Cardboard dust settles on the top of a rodless cylinder, and the carriage must push it aside before it gets to the bearings. This part does that at each end of the carriage, at up to 0.8 m/s.

Measured in mm, x outward from the table's end and z up from the barrel's top:

- It is held in a plastic end piece, in a slot from x -1.2 to 0 that is closed above at z 8, where it is 37.7 wide. The front wall is only 31.5 wide. The back wall is a plastic shoe 10 wide and, from 8.8 either side of the middle outward, the table itself. Each plastic wall has 0.6° of draft, which opens the slot downward. There is no room for fasteners.
- In front of it, the end piece's underside slopes from z 2.2 at x 0 to z 0.9 at x 1.3.
- It must clean a steel band 16 wide, its top at z -0.15 where it lies flat and about 0.1 higher under this part, where it starts to rise into the carriage, and two bearing tracks at z 0, from 11.7 to 18.3 either side of the middle.

-25 to 60 °C. 6,000 a year, and it should cost next to nothing.

The same profile works across the whole width, so I extrude it in polyurethane and cut it to 37.7 mm. That needs no mould and wastes almost nothing.

The upper part is a plain strip, 1.3 mm thick. The slot is 1.2 mm wide at the top, and its draft opens it to 1.32 mm at z 2.2. Between the plastic walls the squeeze is therefore 0.1 mm at the top and gone by z 3.2. It only has to hold the strip until the end piece is fitted; from then on the barrel below keeps it from dropping out.

Below, a thin lip leans outward under the end piece's sloping edge, so it meets the dust first and has room to bend. Its free edge is 0.4 mm below the barrel's top. It therefore presses on the bearing tracks and still reaches the steel band, which lies up to 0.15 mm lower. One straight edge cleans both.

CAD program (CadQuery, mm):

```python
"""Wiper. Here y points outward from the table's end, z up from the barrel's top, and x across the carriage."""

import cadquery as cq

TABLE_W = 40
RIM = 1
REBATE = 1.2
TANG_PLAY = 0.15
FLANGE_W = TABLE_W - 2 * (RIM + TANG_PLAY)
WIPER_ROOT, WIPER_TOP, WIPER_SQUEEZE, WIPER_PRESS = 2.2, 8, 0.1, 0.4
WIPER = [(-REBATE, WIPER_TOP, 0.3), (-REBATE, WIPER_ROOT - 0.3, 0.3), (0.9, -WIPER_PRESS, 0), (1.2, 0.15, 0),
         (-0.4, WIPER_ROOT - 0.3, 0.2), (WIPER_SQUEEZE, WIPER_ROOT + 0.2, 0), (WIPER_SQUEEZE, WIPER_TOP, 0.3)]


wiper = (
    cq.Workplane("YZ")
    .workplane(offset=-FLANGE_W / 2)
    .polyline([(u, v) for u, v, _ in WIPER])
    .close()
    .extrude(FLANGE_W)
)
for u, v, radius in WIPER:
    if radius:
        wiper = wiper.edges("|X").edges(cq.selectors.NearestToPointSelector((0, u, v))).fillet(radius)

result = wiper
```
